Two keys on a floor robot's top are worked through one touch surface. Take the middle of the opening as the datum, x forward, heights from the glass's upper face.
- Opening: a slot with round ends, 15.8 mm along x and 39.8 mm across in the plastic deck, 0.2 mm larger all round in the glass.
- Deck: underside at −5.
- Studs: two, 2.4 mm thick and 3 mm long, hang from the deck's underside at x −18.5, y ±18.
- Keys: on a board whose face is at −12.9, at x 0, y ±10. They travel 0.25 mm. At rest the button must stay 5.4 mm above the board, just clear of them.
- Each end must work its own key, return by itself, and not rattle or fall out when the robot is turned over.
- 40,000 a year.

One piece can do the work of two caps and their springs, if it carries its own flexure. ABS bends far enough for this short travel and can be riveted over the studs with heat.

The pill is 15 x 39 mm, which leaves 0.4 mm round it in the deck, and it stands 0.3 mm above the glass so that a finger finds it. It is hollow, with a 1.6 mm roof and 1.4 mm skirt, to avoid sink marks on the face. Two plungers reach down to the keys. Solid ones of 3 mm would be nearly twice as thick as the roof, and the face would sink over them, so each is a cross of two ribs, 0.8 mm thick and 3 mm across.

A bar, 6 mm wide and 2 mm thick, lies flat against the deck from eye to eye on the studs. A single arm, 3 mm wide, 1.1 mm thick and 8 mm long, runs from the bar's middle to the pill's. Pressing 0.6 mm at the keys strains it by roughly 0.4 %, which ABS stands many times. An arm near each end would hold the pill level: for one end to dip alone, both arms would have to bend into an S, which is some twenty times stiffer than bending down together. A press over one key would lower the other plunger over nine tenths as far, and both keys could close. The single arm twists. With the bar's own twist counted, the far plunger moves about three tenths as far as the near one: under 0.2 mm for a press of 0.6 mm, which is short of the key's 0.25 mm.

An arm that twists so easily also lets the pill rock over a key. A press of 2 N, 5 mm outside the key, would lift the far end by nearly 2 mm. So each end has a lip, 6 mm wide, that reaches 1.6 mm under the deck and stops the rise after 0.3 mm.

The part in FreeCAD (millimetres):

```python
"""Button. One pill for both keys, on one spring arm that bends and twists.
Built from the robot's centre, with heights from the floor: the brief's datum lies at x 117.5, y 0, z 78.5."""

import math
import FreeCAD as App
import Part
from FreeCAD import Vector

DRAFT = 0.6
WALL = 2
RIB_R = 0.8  # inside corners of thinner walls and ribs
DECK_Z = 73.5
DECK_TOP = DECK_Z + WALL
GLASS_T = 3
GLASS_TOP = DECK_TOP + GLASS_T
BUTTON_X = 117.5
BUTTON_SIZE = (15, 39)
KEY_Y = 10
BOARD_T = 1.6
BUTTON_BOARD_Z = 64
BUTTON_EYES = ((99, 18), (99, -18))
SIDES = (1, -1)


def rect(x, y, a, b, z):
    """A rectangle round x, y that reaches a and b to each side."""
    return Part.makePolygon([
        Vector(x - a, y - b, z),
        Vector(x + a, y - b, z),
        Vector(x + a, y + b, z),
        Vector(x - a, y + b, z),
        Vector(x - a, y - b, z),
    ])


def slot(x, y, r, z):
    """The outline that a band takes round two circles at y and -y."""
    a, b = Vector(x + r, -y, z), Vector(x + r, y, z)
    c, d = Vector(x - r, y, z), Vector(x - r, -y, z)
    return Part.Wire([
        Part.LineSegment(a, b).toShape(),
        Part.Arc(b, Vector(x, y + r, z), c).toShape(),
        Part.LineSegment(c, d).toShape(),
        Part.Arc(d, Vector(x, -y - r, z), a).toShape(),
    ])


def narrowing(z0, z1):
    """What the draft takes off each side between two heights."""
    return abs(z1 - z0) * math.tan(math.radians(DRAFT))


def level(body, z):
    """The edges that lie at that height."""
    return [e for e in body.Edges if abs(e.CenterOfMass.z - z) < 0.01]


def button_prism(z0, z1, grown=0):
    """The pill's outline stands at z0 and narrows toward z1."""
    r = BUTTON_SIZE[0] / 2
    y = BUTTON_SIZE[1] / 2 - r
    r += grown
    return Part.makeLoft([slot(BUTTON_X, y, r, z0), slot(BUTTON_X, y, r - narrowing(z0, z1), z1)], True, True)


z, top = DECK_Z - WALL, GLASS_TOP + 0.3
button = button_prism(z, top)
button = button.makeFillet(0.6, level(button, top))

eye_x, eye_y = BUTTON_EYES[0]
arm = Part.makeBox(BUTTON_X - 3 - eye_x, 3, 1.1, Vector(eye_x, -1.5, z))  # the arm
lips = Part.makeBox(6, 43, DECK_Z - 0.3 - z, Vector(BUTTON_X - 3, -21.5, z))  # lips that keep the far end down
button = button.multiFuse([arm, lips]).removeSplitter()

# a pocket whose floor meets its walls in a radius
floor = top - 1.6
pocket = button_prism(z, floor, -1.4)
pocket = pocket.makeFillet(RIB_R, level(pocket, floor))
button = button.cut(pocket)

# plungers of crossed ribs, which leave no sink marks
tip = BUTTON_BOARD_Z + BOARD_T + 5.4
thin = narrowing(floor, tip)
ribs = []
for side in SIDES:
    for a, b in ((1.5, 0.4), (0.4, 1.5)):
        ribs.append(Part.makeLoft([
            rect(BUTTON_X, side * KEY_Y, a - thin, b - thin, tip),
            rect(BUTTON_X, side * KEY_Y, a, b, floor),
        ], True, True))

bar = Part.Face(slot(eye_x, eye_y, 3, z)).extrude(Vector(0, 0, DECK_Z - z))  # the bar from eye to eye
button = button.multiFuse(ribs + [bar]).removeSplitter()
for x, y in BUTTON_EYES:
    button = button.cut(Part.makeCylinder(2.5 / 2, DECK_Z - z, Vector(x, y, z)))

result = button.removeSplitter()
Part.show(result)
```
